A tracked pump robot stands on six axles per side. This part hangs those axles under the track beam. 120 are needed a year.

Heights are from the floor, lengths from mid-track, widths from the track's middle plane.

- Beam above: underside at 220 mm, 80 mm wide, from −560 to +590 mm; weldable steel, hollow, with a 5 mm wall.
- Gussets: 8 mm steel, a pair at each leg, one on each face of this part. They are welded to it and to the beam's underside, reach 88 mm down and 24 mm out, and lead sideways load to the beam's corners.
- Axles: solid 25 mm steel bars, crosswise, at height 100.5 mm and lengths ±118, ±354 and ±590 mm. They are fixed; the wheels turn on them.
- Seal sleeves and wheels begin 30 mm either side of the middle plane.
- The track's guide horns pass below, up to 60 mm high.
- On a kerb one axle carries 4.4 kN upward. In a turn an axle takes 1 kN sideways, applied 64.5 mm below its centre.
- Mud, grit and water.

All six axles must be in line, so I hang them from one plate: a single laser cut sets every hole. It is 12 mm S235, welded under the beam and powder coated.

A 30 mm band runs the beam's full length and gives a continuous weld. Six legs taper from 110 mm at the band to a 28 mm radius round each axle. The end axles lie at or beyond the beam's ends, so the end legs keep their full root on the band and lean outward.

The holes are 25.4 mm, which leaves 0.4 mm for sliding the bars in before welding.

Sideways load governs. At the axle, 1 kN × 64.5 mm acts on 30.6 mm of remaining plate, 12 mm thick: 88 MPa, without counting the welded bar. At the beam the lever has grown to 184 mm. A 110 mm leg alone would see 70 MPa there, but the middle of the beam's 5 mm wall, taking half the moment to each side over the same 110 mm, about 200 MPa. That is too much for a load that reverses with every turn, so the gussets must be on before the robot drives. The lowest edge is at 72.5 mm, 12.5 mm over the horns.

The model, in build123d:

```python
"""Wheel rail, drawn flat: x along the track from its middle, y up from the floor, z across from the middle plane."""

import math
from build123d import *

CARCASS, LUG_H = 20, 16
TREAD = CARCASS + LUG_H
WHEEL_R = 65
SINK = 0.5  # the wheels press so far into the rubber
WHEEL_Z = TREAD - SINK + WHEEL_R
WHEEL_Y = [-590 + 236 * k for k in range(6)]
AXLE_D = 25
BEAM_H = 60
BEAM_Z = 250
BEAM_Y = (-560, 590)
BEAM_LOW = BEAM_Z - BEAM_H / 2
PLATE = 12
LOBE_R = 28
RAIL_BAND = 30
LEG_W = 110
WELD_GAP = 0.4  # play for a bar, neck or spigot that is welded in


def turn(degrees):
    return math.cos(math.radians(degrees)), math.sin(math.radians(degrees))


CUT = Mode.SUBTRACT


def tangents(circles):
    """For circles (x, y, r) taken anticlockwise: the outward direction of the straight that leaves each, in degrees."""
    return [math.degrees(math.atan2(y1 - y0, x1 - x0) - math.acos((r0 - r1) / math.hypot(x1 - x0, y1 - y0))) for (x0, y0, r0), (x1, y1, r1) in zip(circles, circles[1:] + circles[:1])]


def wrapped(circles, grow=0):
    """The outline that a band takes round circles (x, y, r), anticlockwise; r may be 0."""
    leaves = tangents(circles)
    point = lambda c, a: Vector(c[:2]) + Vector(turn(a)) * (c[2] + grow)
    with BuildSketch() as sketch:
        with BuildLine():
            for k, circle in enumerate(circles):
                sweep = (leaves[k] - leaves[k - 1]) % 360
                if circle[2] + grow:
                    ThreePointArc(*[point(circle, leaves[k] - sweep * f) for f in (1, 0.5, 0)])
                Line(point(circle, leaves[k]), point(circles[(k + 1) % len(circles)], leaves[k]))
        make_face()
    return sketch.sketch


def pattern(shape, points, plane):
    return Sketch([shape.face().moved(plane.location * Pos(*p)) for p in points])


def holes(points, d, plane=Plane.XY):
    with BuildSketch() as hole:
        Circle(d / 2)
    return pattern(hole.sketch, points, plane)


band = BEAM_LOW - RAIL_BAND
with BuildPart() as rail:
    with BuildSketch():
        with Locations((BEAM_Y[0], band)):
            Rectangle(BEAM_Y[1] - BEAM_Y[0], RAIL_BAND, align=Align.MIN)
        for y in WHEEL_Y:
            root = min(max(y - LEG_W / 2, BEAM_Y[0]), BEAM_Y[1] - LEG_W)
            add(wrapped([(root, band, 0), (y, WHEEL_Z, LOBE_R), (root + LEG_W, band, 0)]))
        add(holes([(y, WHEEL_Z) for y in WHEEL_Y], AXLE_D + WELD_GAP), mode=CUT)
    extrude(amount=PLATE / 2, both=True)

result = rail.part
```
